A crank shaft lies in two open-topped plastic uprights, and this part keeps it there. Origin: midway between the uprights, level with their tops; x right, y back, z up.

1. The uprights are centred at x = -13.6 and 13.6, each 3.8 mm wide and 10 mm deep. The top of the 2.5 mm shaft is at z = -0.05, y = 0.
2. A worm on the shaft rises to z = 1.1 between x = -3.1 and 4.9. Its hub rises to 0.8 as far as x = 9.75.
3. Tapping screws of 1.7 mm go in at (-13.6, -3.2) and (13.6, -3.2), and at (6.9, 3.7) on a boss whose top is at z = 1.5. A 2 mm peg stands at (-13.6, 3.2).
4. A turning gear rim rises to z = 2.8 near the middle, ahead of y = -4.0.
5. The shaft pushes up with as much as 16 N at one upright.
6. The part is on show. 100,000 a year.

Steel strip (DC01), 0.8 mm thick, is stiff enough to hold the shaft down between screws and cheap to stamp. A progressive die pierces, notches, bends and cuts it off. Nickel plating suits a part on show.

- A flat plate would foul the worm by 1.1 mm. The middle is therefore raised 1.5 mm over a 19 mm length, which clears the worm's thread by 0.4 mm and lands on the boss. The ramps are at 45 degrees. The right one comes closest to the worm, 0.2 mm from the end of its hub.
- The plate is 31.6 mm long and 10.7 mm deep, so its ends cover both uprights.
- The front edge is notched 1.8 mm between the two ears. It then lies at y = -3.4, 0.6 mm behind the turning rim.
- The screw holes are 1.9 mm and the peg hole 2.2 mm. The peg locates the plate while the screws are driven.

CAD program (CadQuery, mm):

```python
"""Retaining plate. From the middle of its seat on the uprights."""

from math import radians, tan
import cadquery as cq

DRUM_Z = 13.6
MODULE = 0.35
WHEEL_TEETH = 24
WORM_D = 4.8
WIRE = 2.5
SHAFT_Y = 13.8
SHAFT_Z = DRUM_Z + (WORM_D + MODULE * (WHEEL_TEETH - 2)) / 2
BRIDGE_X = 9.1
SPAN = 27.2
UPRIGHT_D = 10
SCREW_OFF = 3.2
UPRIGHT_Z = SHAFT_Z + WIRE / 2 + 0.05
PLATE_T, PLATE_W, PLATE_R, RAISE, RAISED_W, RAMP = 0.8, 31.6, 0.5, 1.5, 19, 45
PLATE_FRONT, PLATE_BACK, PLATE_EAR, PLATE_CUT = 5.2, 5.5, 4.2, 1.8
PLATE_HOLE = 1.9
PEG_D, PEG_AT = 2, (BRIDGE_X - SPAN / 2, SHAFT_Y + SCREW_OFF)
PLATE_SCREWS = [(BRIDGE_X - SPAN / 2, SHAFT_Y - SCREW_OFF, UPRIGHT_Z), (BRIDGE_X + SPAN / 2, SHAFT_Y - SCREW_OFF, UPRIGHT_Z),
                (16, SHAFT_Y + 3.7, UPRIGHT_Z + RAISE)]


def plate_plan(height):
    w, d, ear = PLATE_W / 2, PLATE_FRONT, PLATE_W / 2 - PLATE_EAR
    corners = [(-w, -d, 1.5), (-ear, -d, 1.2), (-ear, PLATE_CUT - d, 0.3), (ear, PLATE_CUT - d, 0.3), (ear, -d, 1.2), (w, -d, 1),
               (w, PLATE_BACK, 2), (-w, PLATE_BACK, 0.6)]
    plan = cq.Workplane("XY").polyline([c[:2] for c in corners]).close().extrude(height)
    for x, y, r in corners:
        plan = plan.edges(cq.selectors.NearestToPointSelector((x, y, height / 2))).fillet(r)
    return (
        plan
        .faces(">Z").workplane(origin=(0, 0, 0))
        .pushPoints([(x - BRIDGE_X, y - SHAFT_Y) for x, y, _ in PLATE_SCREWS])
        .hole(PLATE_HOLE)
        .faces(">Z").workplane(origin=(0, 0, 0))
        .pushPoints([(PEG_AT[0] - BRIDGE_X, PEG_AT[1] - SHAFT_Y)])
        .hole(PEG_D + 0.2)
    )


top, foot = RAISED_W / 2, RAISED_W / 2 + RAISE / tan(radians(RAMP))
# the bends of the two faces sit this far either side of the middle line's
k = PLATE_T / 2 * tan(radians(RAMP / 2))
under = [(-PLATE_W, 0), (-foot + k, 0), (-top + k, RAISE), (top - k, RAISE), (foot - k, 0), (PLATE_W, 0)]
over = [(PLATE_W, PLATE_T), (foot + k, PLATE_T), (top + k, RAISE + PLATE_T),
        (-top - k, RAISE + PLATE_T), (-foot - k, PLATE_T), (-PLATE_W, PLATE_T)]

sheet = cq.Workplane("XZ").polyline(under + over).close().extrude(UPRIGHT_D, both=True)
# inside of the bends
sheet = sheet.edges(
    cq.selectors.BoxSelector((-foot - 1, -1, PLATE_T / 2), (foot + 1, 1, RAISE + PLATE_T / 2))
).fillet(PLATE_R)
# outside of the bends
sheet = sheet.edges("|Y").edges(
    cq.selectors.BoxSelector((-foot - 1, -1, -0.1), (foot + 1, 1, 0.1))
    + cq.selectors.BoxSelector((-foot - 1, -1, RAISE + PLATE_T - 0.1), (foot + 1, 1, RAISE + PLATE_T + 0.1))
).fillet(PLATE_R + PLATE_T)

result = sheet.intersect(plate_plan(2 * RAISE + PLATE_T))
```
